A small gear motor turns a worm, and this block holds the motor and the worm's near end. Datum: worm axis at the motor's face; x toward the worm, y back, z up.

- Motor: 16 mm across, 7 mm boss, two M2 screws at y ±6, heads on the worm's side
- Bearing 626, 19 x 6 mm, its outer end at x 12; it carries about 20 N across and no thrust
- Mounting plate at y 17: an M4 screw from behind at x 18, z 1; 4 mm dowels at x 18, z 9.5 and −7.5
- These dowels fix the worm's distance from its wheel
- Floor plate at z −12: M3 at x 6, y 12
- Wheel: 56.2 mm across, 8 mm wide about y 0, axis at x 36, z 32
- Everything stays behind y −13, where the doll's holder turns
- 10 a year

Motor and bearing must share one axis, so I put both seats in one block and mill it from 6061-T6. It is 12 mm thick along the worm.

From the worm's side, a 19 mm seat takes the bearing, 6 mm deep. Behind it a 16.5 mm recess, 3 mm deeper, gives room for the motor's M2 heads and leaves a 1.25 mm shoulder for the outer ring. The remaining 3 mm wall carries the motor, centred by its boss.

The block reaches 12 mm forward of the axis and 14 mm above it. That keeps it 1 mm behind the holder's space and about 2 mm clear of the wheel. Around the bearing at least 2 mm of wall remains, ample for 20 N.

A foot, 12 mm long and 6.5 mm thick, lies on the mounting plate beside the block, behind the wheel. Its two dowel holes are 17 mm apart and its M4 thread goes right through. The lower front edge has a 7 mm chamfer.

CAD program (build123d, mm):

```python
"""Motor block."""

import math
from build123d import *

LEAD_IN = 0.4  # at the mouth of every seat
CORE = {2: 1.6, 2.5: 2.05, 3: 2.5, 4: 3.3, 5: 4.2}  # tap drills
CLEAR = {2: 2.4, 3: 3.4, 4: 4.5, 5: 5.5, 6: 6.6}
CBORE = {2: 4.5, 3: 6, 4: 8, 5: 10, 6: 10.5}
RUN_OUT = {2: 1, 2.5: 1, 3: 1, 4: 1.5, 5: 1.5}  # thread beyond a screw's tip
CHIP_ROOM = {2: 1, 2.5: 1.5, 3: 1.5, 4: 2, 5: 2}  # drilled beyond the thread
DRILL_POINT = 140
DOWEL_D = 4
DOWEL_HOLE = 7.5
TIGHT = 0.02  # seats of bearings and pressed dowels lie so much under size
BEARINGS = {"608": (8, 22, 7, 12.5), "626": (6, 19, 6, 10.2), "6201": (12, 32, 10, 18.4), "6902": (15, 28, 7, 19.2)}  # bore, outside, width, inner ring
BEAM_Y = 188
HEAD_T = 20
HUB_PLATE_T = 10
HUB_Y = 96
HUB_Z = -39
HUB_L = 32
WHEEL_W = 8
WHEEL_BOSS_L = 9
WORM_CENTRES = 32
WORM_BEARING = BEARINGS["626"]
BLOCK_FRONT, BLOCK_TOP = 129, -57  # the block stays behind the space where the doll's holder turns
WORM_BLOCK_X = 35
WORM_BLOCK_T = 9
MOTOR_BLOCK_X, MOTOR_BLOCK_T, MOTOR_BLOCK_WALL, MOTOR_BLOCK_ROOM, MOTOR_BLOCK_CHAMFER = -36, 12, 3, 16.5, 7
BLOCK_FOOT_W, BLOCK_FOOT_T, BLOCK_DOWEL_PITCH, BLOCK_GRIP = 12, 6.5, 17, 5.5
WORM_FLOOR_Z = -83
WORM_FLOOR_T = 4
WORM_FLOOR_SCREW_Y = 153
HUB_MOTOR_PCD = 12
HUB_MOTOR_BOSS = 7


def tan(degrees):
    return math.tan(math.radians(degrees))


def facing(point, way):
    """A place whose z axis points along way."""
    return Plane(origin=point, z_dir=way).location


X, Y, Z = Vector(1, 0, 0), Vector(0, 1, 0), Vector(0, 0, 1)
HERE = Location()
TURNED_OVER = Rot(180, 0, 0)
HUB_PLATE_Y = BEAM_Y - HEAD_T - HUB_PLATE_T
WORM_Y, WORM_Z = HUB_Y + HUB_L + WHEEL_BOSS_L + WHEEL_W / 2, HUB_Z - WORM_CENTRES
BLOCK_Z = (BLOCK_TOP + WORM_FLOOR_Z) / 2
BLOCK_FEET_X = (WORM_BLOCK_X - WORM_BLOCK_T - BLOCK_FOOT_W / 2, MOTOR_BLOCK_X + MOTOR_BLOCK_T + BLOCK_FOOT_W / 2)
MOTOR_BLOCK_AT = Pos(MOTOR_BLOCK_X, WORM_Y, WORM_Z)
DOWN = (Align.CENTER, Align.CENTER, Align.MAX)


def bore(places, d, depth, lead_in=0):
    """Flat-bottomed holes down the z axis of each place."""
    with Locations(*places):
        Cylinder(d / 2, depth, align=DOWN, mode=Mode.SUBTRACT)
        if lead_in:
            Cone(d / 2, d / 2 + lead_in, lead_in, align=DOWN, mode=Mode.SUBTRACT)


def drill(places, d, depth, lead_in=0):
    """Blind holes that end in the drill's point."""
    bore(places, d, depth, lead_in)
    with Locations(*[place * Pos(0, 0, -depth) for place in places]):
        Cone(0, d / 2, d / 2 / tan(DRILL_POINT / 2), align=DOWN, mode=Mode.SUBTRACT)


def tap(places, d, depth):
    bore(places, d, depth)
    drill(places, CORE[d], depth + CHIP_ROOM[d])


class Screws:
    """Like screws: their heads bear at points, face toward way, and clamp grip of the near piece."""

    def __init__(self, d, length, grip, points, way, standard="ISO4762"):
        self.d, self.length, self.grip, self.standard = d, length, grip, standard
        self.seats = [facing(point, way) for point in points]

    def seen_from(self, place, frames=(HERE,)):
        return [place.inverse() * frame * seat for frame in frames for seat in self.seats]

    def clear(self, place=HERE, sink=0, frames=(HERE,), lead_in=0):
        """Their holes in the near piece, which lies at place."""
        seats = self.seen_from(place, frames)
        bore(seats, CLEAR[self.d], self.grip)
        if sink:
            bore([seat * Pos(0, 0, sink) for seat in seats], CBORE[self.d], sink, lead_in)
        if self.standard == "ISO10642":
            with Locations(*seats):
                Cone(self.d / 2, 1.12 * self.d, 0.62 * self.d, align=DOWN, mode=Mode.SUBTRACT)

    def tap(self, place=HERE, through=0, frames=(HERE,)):
        """Their threads in the far piece."""
        mouths = [seat * Pos(0, 0, -self.grip) for seat in self.seen_from(place, frames)]
        if through:
            bore(mouths, self.d, through)
        else:
            tap(mouths, self.d, self.length - self.grip + RUN_OUT[self.d])


class Dowels:
    """Dowels at points of a joint's face: pressed into one piece, they point toward way and slip into the other."""

    def __init__(self, points, way):
        self.seats = [facing(point, way) for point in points]

    def press(self, place=HERE, frames=(HERE,)):
        drill([place.inverse() * frame * seat for frame in frames for seat in self.seats], DOWEL_D - TIGHT, DOWEL_HOLE, LEAD_IN)

    def slip(self, place=HERE, frames=(HERE,)):
        drill([place.inverse() * frame * seat * TURNED_OVER for frame in frames for seat in self.seats], DOWEL_D + TIGHT, DOWEL_HOLE, LEAD_IN)


BLOCK_MIDDLES = (WORM_BLOCK_X - WORM_BLOCK_T / 2, MOTOR_BLOCK_X + MOTOR_BLOCK_T / 2)
BLOCK_SCREWS = [Screws(4, 12, BLOCK_GRIP, [(x, HUB_PLATE_Y + BLOCK_GRIP, BLOCK_Z)], Y) for x in BLOCK_FEET_X]
BLOCK_DOWELS = [Dowels([(x, HUB_PLATE_Y, BLOCK_Z + k * BLOCK_DOWEL_PITCH / 2) for k in (-1, 1)], -Y) for x in BLOCK_FEET_X]
WORM_FLOOR_SCREWS = [Screws(3, 8, WORM_FLOOR_T, [(x, WORM_FLOOR_SCREW_Y, WORM_FLOOR_Z - WORM_FLOOR_T)], -Z, "ISO10642") for x in BLOCK_MIDDLES]
HUB_MOTOR_SCREWS = Screws(2, 8, MOTOR_BLOCK_WALL, [(MOTOR_BLOCK_X + MOTOR_BLOCK_WALL, WORM_Y + k * HUB_MOTOR_PCD / 2, WORM_Z) for k in (-1, 1)], X)


def block_outline(front=BLOCK_FRONT):
    """The side of the block, which stands on the floor plate and against the mounting plate, about the worm's axis."""
    with BuildSketch(Plane.YZ) as outline:
        with Locations((front - WORM_Y, WORM_FLOOR_Z - WORM_Z)):
            Rectangle(HUB_PLATE_Y - front, BLOCK_TOP - WORM_FLOOR_Z, align=(Align.MIN, Align.MIN))
    return outline.sketch


inner = [facing((MOTOR_BLOCK_T, 0, 0), X)]
with BuildPart() as block:
    extrude(block_outline(), amount=MOTOR_BLOCK_T)
    chamfer(block.edges().filter_by(Axis.X).group_by(Axis.Z)[0].sort_by(Axis.Y)[0], MOTOR_BLOCK_CHAMFER)
    extrude(block_outline(HUB_PLATE_Y - BLOCK_FOOT_T), amount=MOTOR_BLOCK_T + BLOCK_FOOT_W)  # its foot
    BLOCK_DOWELS[1].slip(MOTOR_BLOCK_AT)
    BLOCK_SCREWS[1].tap(MOTOR_BLOCK_AT, through=BLOCK_FOOT_T)
    bore(inner, WORM_BEARING[1] - TIGHT, WORM_BEARING[2], LEAD_IN)
    bore(inner, MOTOR_BLOCK_ROOM, MOTOR_BLOCK_T - MOTOR_BLOCK_WALL)  # for the heads of the motor's screws
    bore([facing((0, 0, 0), -X)], HUB_MOTOR_BOSS, MOTOR_BLOCK_WALL, LEAD_IN)
    HUB_MOTOR_SCREWS.clear(MOTOR_BLOCK_AT)
    WORM_FLOOR_SCREWS[1].tap(MOTOR_BLOCK_AT)

result = block.part
```
